This housing carries the shaft of a wafer chuck and is tilted to set the chuck true. Heights count from its underside.

Two matched angular contact bearings, 60 × 95 × 18 mm, lie at 0 and 61 mm, and a shaft seal 70 × 95 × 10 mm at 79 mm. Both bearings need grease from outside. Three posts on a 190 mm circle, at 30°, 150° and 270°, hold the housing by M24 × 1.5 threads, which reach from 4 mm below to 57 mm above the datum. Leave the lowest 20 mm of them free for fitting, and room for a 12 mm lock nut on top. The housing's upper end stands in a 146 mm hole in a cover.

A key from above must reach a table screw at x 60, y −100.5 mm.

Grinding presses with 300 N, up to 100 mm off the axis. A belt pulls the shaft with 1.13 kN, 43 mm below the datum. Water and silicon slurry are near. We build 40 a year.

The wafer runs only as true as the two bearing seats line up, so both are ground in one holding. Between them the bore narrows to 86 mm, and its shoulders at 18 and 61 mm hold the outer rings apart. With 61 mm between the bearings, the belt puts 1.13 × 113 / 61 = 2.1 kN on the lower one, and grinding 300 × 100 / 61 = 490 N on each.

The body is 120 mm across, which leaves a 12.5 mm wall round the seats and passes the cover's hole. It is turned from 304 bar, since slurry water is near.

A flange from 16 to 41 mm takes the posts. Its 25 mm give each M24 thread a full diameter of length.

As a full disc of 236 mm the flange would cover the table's screw, 117 mm from the axis. Three flats, 94 mm out between the posts, leave it 8 mm outside.

One grease hole, 51 mm up, opens between the bearings and feeds both.

The model, in FreeCAD:

```python
"""Chuck housing."""

import math

import FreeCAD as App
import Part
from FreeCAD import Vector


def polar(r, angle):
    return r * math.cos(math.radians(angle)), r * math.sin(math.radians(angle))


def circle(d, n, start=0):
    return [polar(d / 2, start + 360 * k / n) for k in range(n)]


TILT_POSTS = circle(190, 3, 30)
TILT_THREAD = 24
HOUSING_H = 89
HOUSING_D = 120
HOUSING_FLANGE_D = 236
HOUSING_FLANGE = (16, 41)
HOUSING_NIPPLE = (300, 51)
HOUSING_FLATS = 94, (90, 210, 330)  # between the posts: distance from the axis, and angles
CHUCK_BEARING = (60, 95, 18)
RING_GRIP = 0.01
CHUCK_SEAL = (70, 95, 10)
PLUG_DEPTH = 8
METRIC = {3: (0.5, 3.4, 5.5, 2.5), 4: (0.7, 4.5, 7, 3), 5: (0.8, 5.5, 8.5, 4), 6: (1, 6.6, 10, 5), 8: (1.25, 9, 13, 6),
          10: (1.5, 11, 16, 8), 12: (1.75, 13.5, 18, 10), 16: (2, 17.5, 24, 14)}


def tap_drill(m, pitch=None):
    return round(m - (pitch or METRIC[m][0]) + 0.01, 1)


def turned(profile):
    """A profile of (diameter, z), revolved about z."""
    points = [Vector(d / 2, 0, z) for d, z in profile]
    face = Part.Face(Part.makePolygon(points + points[:1]))
    return face.revolve(Vector(0, 0, 0), Vector(0, 0, 1), 360)


def stepped(start, *steps, bore=False, lead=0, edge=0):
    """A shaft or bore along z. Each step is (diameter, where it ends); lead chamfers both ends, and edge the shoulders."""
    way = 2 if bore else -2
    (first, _), (last, end) = steps[0], steps[-1]
    profile = [(0, start), (first + way * lead, start), (first, start + lead)]
    for (d, z), (following, _) in zip(steps, steps[1:]):
        size = edge if abs(following - d) > 4 * edge else 0
        if (following - d) * way > 0:
            profile += [(d, z - size), (d + way * size, z), (following, z)]
        else:
            profile += [(d, z), (following + way * size, z), (following, z + size)]
    return turned(dict.fromkeys([*profile, (last, end - lead), (last + way * lead, end), (0, end)]))


def radial_rod(d, angle, z, r0, r1):
    return Part.makeCylinder(d / 2, r1 - r0, Vector(*polar(r0, angle), z), Vector(*polar(1, angle), 0))


(_, outer, width), (angle, z) = CHUCK_BEARING, HOUSING_NIPPLE
low, high = HOUSING_FLANGE

housing = stepped(0, (HOUSING_D, low), (HOUSING_FLANGE_D, high), (HOUSING_D, HOUSING_H), lead=1, edge=1)
housing = housing.cut(stepped(0, (outer - RING_GRIP, width), (outer - 9, HOUSING_H - width - CHUCK_SEAL[2]),
                              (outer - RING_GRIP, HOUSING_H), bore=True, lead=1))

segment = Part.makeBox(HOUSING_D, HOUSING_FLANGE_D, high - low, Vector(HOUSING_FLATS[0], -HOUSING_FLANGE_D / 2, low))
for flat in HOUSING_FLATS[1]:
    housing = housing.cut(segment.rotated(Vector(0, 0, 0), Vector(0, 0, 1), flat))

for x, y in TILT_POSTS:
    housing = housing.cut(Part.makeCylinder(TILT_THREAD / 2, high - low, Vector(x, y, low)))

# the cutters run 1 mm out of the wall
housing = housing.cut(radial_rod(tap_drill(6), angle, z, 0, HOUSING_D / 2 + 1))
housing = housing.cut(radial_rod(6, angle, z, HOUSING_D / 2 - PLUG_DEPTH, HOUSING_D / 2 + 1))

result = housing
Part.show(result)
```
